- Metal carrier that holds a wall switch-receptacle body in its box and earths it. 500,000 a year.
- Datum: centre of the body's back; x across, y up, z toward the user.
- Body: 67.2 mm long at the back, its rear end edges chamfered 0.6 mm; its front half has end notches 16.5 mm wide, their floors at y ±34.
- Centre post: 4 mm tail through the datum, 5.2 mm shoulder in front.
- Box: #6-32 screws at y ±41.65, heads seated at z 22. The carrier rests on the wall, under a plate 114 mm tall. Parts that foul the wall must come off by hand.
- Ground contact: 2 mm rivet at y -28.5.
- Ground wire: #8-32 screw along x at y -28.5, z 5.5, its seat at x 15.4.
- Loads: the post pulls forward with 75 N; the body pushes back with 100 N at y -16.6.
- Indoors, dry.

One strip has to wrap the body, reach the wall and carry earth, so I bend a U from 1 mm galvanised steel in a progressive die. The legs narrow to 16 mm above z 14.5 to pass the notches, with their inner faces at y ±34.3.

The post pulls on the middle of a 68.6 mm span. A flat back would see about 470 MPa beside the hole, so two beads 2 mm deep and 30 mm long stiffen it. At their ends the stress is about 210 MPa.

The mounting holes are slots, 6.4 x 3.9 mm, which let the device shift sideways on its screws. The ears spread to 33 mm to bear on the wall. Scores 0.2 mm deep let each corner be broken off.

A lug bent up at one side takes the ground screw. One millimetre of steel holds little more than one thread, so an extruded collar adds another millimetre and gives two and a half.

The part in FreeCAD (millimetres):

```python
"""Strap."""

from math import atan2, degrees, sin, tan
import FreeCAD as App
import Part
from FreeCAD import Vector

MOUNT_Y = 83.3 / 2
BLADE_Y = -16.6
GROUND_Y = BLADE_Y - 11.9
NO8_D = 4.17
STRAP_T, STRAP_R = 1, 1.2
EAR_Z, LEG_Y = 22, 34.3
STRAP_END, EAR_OUT, EAR_IN = 52.1, 16.5, 6.5
EAR_HOLE, EAR_HOLE_D = (11.8, 47.1), 5.2
LOBE_R, LOBE_HOLE_Y, LOBE_HOLE_D, LOBE_ROOT = 3.5, 48.4, 3.2, 47.1
NECK, SHOULDER_X, SHOULDER_Y, SHOULDER_TOP = (5.9, 45.9), 9.5, 36.6, 41.7
LEG_X, BACK_X, BACK_RISE = 8, 10.2, 14.5
MOUNT_SLOT = (6.4, 3.9)
BEAD, BEAD_R, BEAD_H, BEAD_X = (2.2, 26), 1, 2, 6.4  # two ribs stiffen the back against the post's 75 N pull
SCORE_W, SCORE_L, SCORE_DEEP = 0.4, 4, 0.2  # the scores stop short of the edges
LUG_W, LUG_Z, LUG_SCREW_Z = 9, 9.6, 5.5
LUG_COLLAR = 1
PLATE_X = 15.4  # outer face of the ground lug
RIVET_HOLE = 2.1
TAIL_HOLE = 4.1
SCORE_AT = ((NECK[0] + SHOULDER_X) / 2, (NECK[1] + SHOULDER_TOP) / 2)
SCORE_ANGLE = degrees(atan2(SHOULDER_TOP - NECK[1], SHOULDER_X - NECK[0]))
STRAP_HALF = [(LEG_Y + STRAP_T, -STRAP_T, STRAP_R + STRAP_T), (LEG_Y + STRAP_T, EAR_Z - STRAP_T, STRAP_R),
              (STRAP_END, EAR_Z - STRAP_T), (STRAP_END, EAR_Z),
              (LEG_Y, EAR_Z, STRAP_R + STRAP_T), (LEG_Y, 0, STRAP_R)]
LUG = [(0, -STRAP_T), (PLATE_X, -STRAP_T, STRAP_R + STRAP_T), (PLATE_X, LUG_Z),
       (PLATE_X - STRAP_T, LUG_Z), (PLATE_X - STRAP_T, 0, STRAP_R), (0, 0)]
EAR = [(LEG_X, SHOULDER_Y), (SHOULDER_X, SHOULDER_Y), (SHOULDER_X, SHOULDER_TOP), (EAR_OUT, SHOULDER_TOP, 6.5), (EAR_OUT, STRAP_END, 2.2),
       (EAR_IN, STRAP_END, 2), (EAR_IN, NECK[1] + 0.7, 1), (*NECK, 0.6), (LOBE_R, LOBE_ROOT), (LOBE_R, STRAP_END, LOBE_R - 0.1)]


def flipped(corners, sx, sy):
    """The corners mirrored, in the opposite order."""
    return [(sx * x, sy * y, *r) for x, y, *r in reversed(corners)]


def both_sides(half):
    return half + flipped(half, -1, 1)


def outline(corners):
    """Polygon whose corners are rounded where they give a radius."""
    points = [Vector(x, y, 0) for x, y, *_ in corners]
    bends = []
    for i, (_, _, *radius) in enumerate(corners):
        point = points[i]
        if not radius:
            bends.append([point])
            continue
        r = radius[0]
        back = (points[i - 1] - point).normalize()
        ahead = (points[(i + 1) % len(points)] - point).normalize()
        half = back.getAngle(ahead) / 2
        middle = (back + ahead).normalize() * (r / sin(half) - r)
        bends.append([point + back * (r / tan(half)), point + middle, point + ahead * (r / tan(half))])
    edges = []
    for last, bend in zip(bends[-1:] + bends[:-1], bends):
        edges.append(Part.LineSegment(last[-1], bend[0]).toShape())
        if len(bend) == 3:
            edges.append(Part.Arc(*bend).toShape())
    return Part.Face(Part.Wire(edges))


def hole(x, y, diameter):
    return Part.makeCylinder(diameter / 2, 3 * EAR_Z, Vector(x, y, -EAR_Z))


def slot(x, y, length, width):
    r = width / 2
    c = length / 2 - r
    wire = Part.Wire([
        Part.LineSegment(Vector(-c, -r, 0), Vector(c, -r, 0)).toShape(),
        Part.Arc(Vector(c, -r, 0), Vector(c + r, 0, 0), Vector(c, r, 0)).toShape(),
        Part.LineSegment(Vector(c, r, 0), Vector(-c, r, 0)).toShape(),
        Part.Arc(Vector(-c, r, 0), Vector(-c - r, 0, 0), Vector(-c, -r, 0)).toShape(),
    ])
    return Part.Face(wire).translated(Vector(x, y, -EAR_Z)).extrude(Vector(0, 0, 3 * EAR_Z))


end = both_sides([(LEG_X, LEG_Y - 1)] + EAR)
ends = [
    outline(corners).translated(Vector(0, 0, BACK_RISE)).extrude(Vector(0, 0, EAR_Z))
    for corners in (end, flipped(end, 1, -1))
]
blank = Part.makeBox(
    2 * BACK_X, 2 * SHOULDER_Y, EAR_Z, Vector(-BACK_X, -SHOULDER_Y, BACK_RISE - EAR_Z)
).multiFuse(ends)

bead_x, bead_y = BEAD[0] / 2 + BEAD_H, BEAD[1] / 2 + BEAD_H
bead = outline([
    (x, y, BEAD_R + BEAD_H)
    for x, y in ((-bead_x, -bead_y), (bead_x, -bead_y), (bead_x, bead_y), (-bead_x, bead_y))
]).extrude(Vector(0, 0, -STRAP_T - BEAD_H))
bead_bottom = min(bead.Faces, key=lambda face: face.CenterOfMass.z)
bead = bead.makeChamfer(BEAD_H, bead_bottom.Edges)
beads = [bead.translated(Vector(x, 0, 0)) for x in (-BEAD_X, BEAD_X)]

# ground lug
lug = (
    outline(LUG)
    .rotated(Vector(0, 0, 0), Vector(1, 0, 0), 90)
    .translated(Vector(0, GROUND_Y - LUG_W / 2, 0))
    .extrude(Vector(0, LUG_W, 0))
)
lug = lug.makeFillet(1, [
    edge for edge in lug.Edges
    if edge.CenterOfMass.z > LUG_Z - 0.01 and abs(edge.Length - STRAP_T) < 0.01
])
collar = Part.makeCylinder(
    (NO8_D + STRAP_T) / 2, LUG_COLLAR,
    Vector(PLATE_X - STRAP_T, GROUND_Y, LUG_SCREW_Z), Vector(-1, 0, 0)
)
thread = Part.makeCylinder(
    NO8_D / 2, STRAP_T + LUG_COLLAR,
    Vector(PLATE_X, GROUND_Y, LUG_SCREW_Z), Vector(-1, 0, 0)
)

# scores where the plaster ears break off
score = Part.makeBox(SCORE_L, SCORE_W, SCORE_DEEP, Vector(-SCORE_L / 2, -SCORE_W / 2, EAR_Z - SCORE_DEEP))
scores = [
    score.rotated(Vector(0, 0, 0), Vector(0, 0, 1), sx * sy * SCORE_ANGLE)
    .translated(Vector(sx * SCORE_AT[0], sy * SCORE_AT[1], 0))
    for sx in (-1, 1) for sy in (-1, 1)
]

strap = (
    outline(both_sides(STRAP_HALF))
    .rotated(Vector(0, 0, 0), Vector(1, 1, 1), 120)
    .translated(Vector(-EAR_OUT, 0, 0))
    .extrude(Vector(2 * EAR_OUT, 0, 0))
    .common(blank)
    .multiFuse(beads + [lug, collar])
    .removeSplitter()
)

cuts = [b.translated(Vector(0, 0, STRAP_T)) for b in beads] + [thread]
cuts += [hole(sx * EAR_HOLE[0], sy * EAR_HOLE[1], EAR_HOLE_D) for sx in (-1, 1) for sy in (-1, 1)]
cuts += [hole(0, y, LOBE_HOLE_D) for y in (-LOBE_HOLE_Y, LOBE_HOLE_Y)]
cuts += [slot(0, y, *MOUNT_SLOT) for y in (-MOUNT_Y, MOUNT_Y)]
cuts += [hole(0, 0, TAIL_HOLE), hole(0, GROUND_Y, RIVET_HOLE)]
cuts += scores
for tool in cuts:
    strap = strap.cut(tool)

result = strap.removeSplitter()
Part.show(result)
```
